A carrier's tiller is a 30 mm square tube with 2 mm walls and 4 mm outside corner radii. It hinges up and down. At its lowest position it comes down on a fixed round bar, 16 mm in diameter, lying across it. We fear that the bar will dent the tube, so fit something between them.

With the tiller down, the bar's axis is 27 mm from the tube's axis, 70 mm along from the hinge. A friction disc of 27 mm radius surrounds the hinge on each side of the tube. Someone may lean on the handlebar, 1,165 mm from the hinge, with 300 N. The contact is outdoors and often gritty. 30 a year.

Leaning on the bar multiplies: 300 × 1,165 / 70 = 5.0 kN on a line across a 2 mm wall. The load should go into the tube's side walls, not the middle of its face.

A flat plate does this. Of the 27 mm between the axes, 15 is half the tube and 8 half the bar, which leaves 4 mm for the plate. It is 28 mm wide, so its edges lie over the tube's rounded corners, next to the side walls, and leave a groove for the welds. It is 44 mm long, centred on the contact, and starts 48 mm from the hinge, clear of the discs. The bar touches it on a line, and the load spreads at about 45° through the plate's 4 mm and the tube's 2 mm, to 2 × (4 + 2) = 12 mm of each side wall. The two walls there see 5.0 kN / (2 × 2 × 12) = 104 MPa, well under the 355 MPa at which S355 yields.

S355 matches the tube. The blank is laser cut with 3 mm corners, welded on and zinc plated with the tiller.

The model, in OpenSCAD:

```openscad
// Tiller pad. The origin is the middle of its face on the tube, 70 mm from the hinge; x runs along the tube and z toward the bar.

$fn = 96;

tiller_pad = [44, 28, 4];
corner_radius = 3;

// A flat rectangle with rounded corners, centred on the origin.
module oblong(length, width, radius) {
    offset(r = radius)
        square([length - 2 * radius, width - 2 * radius], center = true);
}

linear_extrude(height = tiller_pad[2])
    oblong(tiller_pad[0], tiller_pad[1], corner_radius);
```
